- Takes the incoming line conductor of a 12 kV outdoor fuse cutout and passes 100 A to a copper contact leaf.
- Datum: the plane of the leaf's upper face and the axis of the M8 bolt that holds the stack; x toward the fuse, z up.
- The leaf is 27 mm wide and lies flat under the terminal from x = −20 to 33. Its bolt hole is round, 9 mm. A 5 mm rivet at x = 25 keeps the stack in line.
- Conductor clamp: a second M8 bolt along x, at z = 50. The conductor bears on a face at x = −24. The clamp's jaw is 24 mm high, and its tab passes one edge of the terminal 15.5 mm from the bolt's axis.
- Both bolts have round heads and 8 mm square necks, 3 mm long. The heads lie on the terminal, on top and on the fuse side.
- The conductor pulls backward with 150 N.
- Open air, rain and dust. Make 20,000 a year.

One flat joint to the leaf and one upright face for the conductor make an angle bent from strip. It is stamped from copper and tinned for the joints outdoors.

- **Section:** 30 × 4 mm. Bending loads it most: 150 N × 48 mm / 80 mm³ = 90 MPa, so the copper must not be annealed. Current asks for less: across a bolt hole 84 mm² remain, or 1.2 A/mm².
- **Bolt holes:** 9 mm square, so each bolt is kept from turning while its nut is tightened. The 4 mm thickness swallows the 3 mm neck, which could not enter the leaf's round hole.
- **Width:** 30 mm leaves 0.5 mm between the edge and the jaw's tab.
- **Upright:** it ends 14 mm above the clamp bolt, so the jaw, which reaches 12 mm, is backed over its full height.
- **Bend:** 4 mm inside radius, one thickness. A 5.2 mm hole takes the rivet.

CAD program (OpenSCAD, mm):

```openscad
// Upper terminal. x is as in the brief; z = 0 is the middle of the flat leg's thickness,
// 2 mm above the leaf's upper face, so the brief's heights are 2 mm greater than those here.

$fn = 96;

BOLT_SQUARE = 9;
RIVET_PLAY = 0.2;
TERMINAL_T = 4;
TERMINAL_R = 4;
TERMINAL_CORNER = 2;
HOOD_RIVET_D = 5;
HOOD_RIVET_X = 25;
UPPER_W = 30;
UPPER_X = -22;
UPPER_CLAMP = 48;
UPPER_PATH = [[42, 0], [UPPER_X, 0], [UPPER_X, 62]];

END_X = UPPER_PATH[0][0];
END_Z = UPPER_PATH[2][1];
eps = 0.1;

// The area inside the bend's arc of radius r, out to both ends of the strip.
module bend_area(r, over = 0) {
    c = TERMINAL_R + TERMINAL_T / 2;
    x = UPPER_X + c;
    hull() {
        translate([x, c]) circle(r);
        polygon([
            [x - r, END_Z + over],
            [END_X + over, c - r],
            [END_X + over, END_Z + over]
        ]);
    }
}

// A strip of that width, bent along UPPER_PATH in XZ with inside radius TERMINAL_R.
module strip(width) {
    rotate([90, 0, 0])
        linear_extrude(width, center = true)
            difference() {
                bend_area(TERMINAL_R + TERMINAL_T);
                bend_area(TERMINAL_R, eps);
            }
}

// A leg's flat outline along x, with rounded corners at its far end.
module leg_outline(start, end) {
    hull() {
        translate([start, -UPPER_W / 2]) square([1, UPPER_W]);
        for (side = [-1, 1])
            translate([end - TERMINAL_CORNER, side * (UPPER_W / 2 - TERMINAL_CORNER)])
                circle(TERMINAL_CORNER);
    }
}

difference() {
    intersection() {
        strip(UPPER_W + 2);
        translate([0, 0, -TERMINAL_T])
            linear_extrude(END_Z + 2 * TERMINAL_T)
                leg_outline(UPPER_X - TERMINAL_T, END_X);
        translate([END_X + TERMINAL_T, 0, 0])
            rotate([0, -90, 0])
                linear_extrude(END_X - UPPER_X + 2 * TERMINAL_T)
                    leg_outline(-TERMINAL_T, END_Z);
    }
    for (p = [[0, 0, 0], [UPPER_X, 0, UPPER_CLAMP]])
        translate(p) cube(BOLT_SQUARE, center = true);
    translate([HOOD_RIVET_X, 0, 0])
        cylinder(h = TERMINAL_T + 2, d = HOOD_RIVET_D + RIVET_PLAY, center = true);
}
```
